A 200 mm length of top-hat rail to IEC 60715 TH 35-7.5 carries a row of terminal blocks in a dry control cabinet; measured from its centre line and back, the blocks grip two lips 35 mm overall and 1 mm thick with their tops at 7.5 mm, and reach under them to 15 mm from the centre, while the trough may be no more than 27 mm wide outside. M5 screws fix it to a plate drilled on the centre line at 25 mm pitch, with holes up to 4 mm out of place along the rail, and their heads must stay below the lips' tops. A pull on a wire can lift one lip's edge with 65 N and push it inward with 80 N, over 6.2 mm of length, at any block of the row; the row is 173.6 mm long and starts flush with one end of the rail. 40,000 rails are needed a year.

The section is constant and the standard fixes its outline, so the rail is roll formed from 1 mm strip of HC380LA, a cold-rolled high-strength steel to EN 10268, slotted while flat, then cut off and zinc plated against rust.

The trough's wall is most stressed at its foot, 4.5 mm in from the lip's edge and 6.5 mm below it: 65 x 4.5 + 80 x 6.5 = 813 N·mm. If the load spreads at 45° on its way there, 28 mm of length carries it, at about 175 MPa. At the end where the row starts flush, the load spreads only one way, 17 mm carries it, and the stress is about 284 MPa. That is a fifth over the 235 MPa yield of mild steel S235, whose lip could stay bent. HC380LA yields at 380 MPa or more, so the lip springs back with a quarter of the yield in hand. The strip also springs back more in roll forming, so the rolls must overbend it further than mild steel.

Seven slots lie along the centre line at 25 mm pitch. They are 5.3 mm wide for M5 and 15 mm long, which lets a screw sit 5 mm either way and covers the 4 mm error. 10 mm of metal stays between slots. The trough is 6.5 mm deep inside, so an ordinary M5 head stays below the lips.

The part in OpenSCAD (millimetres):

```openscad
// Rail.

$fn = 96;

RAIL_L = 200;
RAIL_W = 35;
RAIL_TROUGH = 27;
RAIL_H = 7.5;
RAIL_T = 1;  // HC380LA: S235 would yield at the row's flush end
RAIL_R = 0.8;

// fixing slots
SLOT_L = 15;
SLOT_W = 5.3;
SLOT_YS = [25 : 25 : RAIL_L - 25];

eps = 0.01;

function arc(centre, r, from, to, steps = $fn / 4) =
    [for (i = [0 : steps])
        let (a = from + (to - from) * i / steps)
        centre + r * [cos(a), sin(a)]];

// The right half of the bent strip.
module half_section() {
    outer = RAIL_R + RAIL_T;
    floor_bend = [RAIL_TROUGH / 2 - outer, outer];
    lip_bend = [RAIL_TROUGH / 2 + RAIL_R, RAIL_H - outer];

    polygon(concat(
        [[0, RAIL_T]],
        arc(floor_bend, RAIL_R, -90, 0),
        arc(lip_bend, outer, 180, 90),
        [[RAIL_W / 2, RAIL_H], [RAIL_W / 2, RAIL_H - RAIL_T]],
        arc(lip_bend, RAIL_R, 90, 180),
        arc(floor_bend, outer, 0, -90),
        [[0, 0]]
    ));
}

// A symmetric bent strip.
module bent_section() {
    half_section();
    mirror([1, 0]) half_section();
}

module slot() {
    hull()
        for (side = [-1, 1])
            translate([0, side * (SLOT_L - SLOT_W) / 2])
                circle(d = SLOT_W);
}

difference() {
    translate([0, RAIL_L, 0])
        rotate([90, 0, 0])
            linear_extrude(RAIL_L)
                bent_section();

    for (y = SLOT_YS)
        translate([0, y, -eps])
            linear_extrude(RAIL_T + 2 * eps)
                slot();
}
```
